- The fixed middle of a heavy pivot in a robot arm. It holds a 44.99 mm ground pin, and a fork turns on bearings at the pin's ends.
- Two places, one design. Distances from the pivot's middle plane.
- Place one: between two upright 20 mm steel lugs, 35 to 55 mm out, rounded to 52 mm about the pin.
- Place two: through a steel box arm with 8 mm sides, outer faces 60 mm out, lower edge 55 mm from the pin.
- The fork's cheeks turn 65 mm out on both sides and mustn't rub.
- Spacer rings, 55 mm outside, press on both ends with 16 kN.
- Load across the pin: about 21 kN, reversing, plus a sideways twist at each swing.
- Two a robot, so 600 a year.

The hub is welded into its plates and then clamped endwise, so I choose S355: strong, and still easy to weld. It is a plain sleeve turned from hollow bar, which leaves little to drill out.

At 126 mm long it stops 2 mm short of each cheek and stands proud of both sets of plates, so there is room for a weld round it. The outside is 75 mm. That leaves a 15 mm wall, stiff enough to keep the bore round under load, and fits within the 52 mm lug radius with 14 mm of plate to spare.

The 45 mm bore runs the full length, so the pin is held right up to the spacers and bends only over the short stretch to the bearings. It is finished after welding, because the heat would distort a finished bore. The ends have 1 mm chamfers.

The model, in CadQuery:

```python
"""Large hub. z runs along the pin from one end of the hub; the pivot's middle plane lies at z = 63."""

import cadquery as cq

LARGE = dict(pin=45, hub=75)
LEAD_IN = 1
HUB_L = 126

outside = LARGE["hub"]
bore = LARGE["pin"]
length = HUB_L
edge = LEAD_IN

ring = (
    cq.Workplane("XY")
    .circle(outside / 2)
    .circle(bore / 2)
    .extrude(length)
    .edges("%CIRCLE")
    .chamfer(edge)
)

result = ring
```
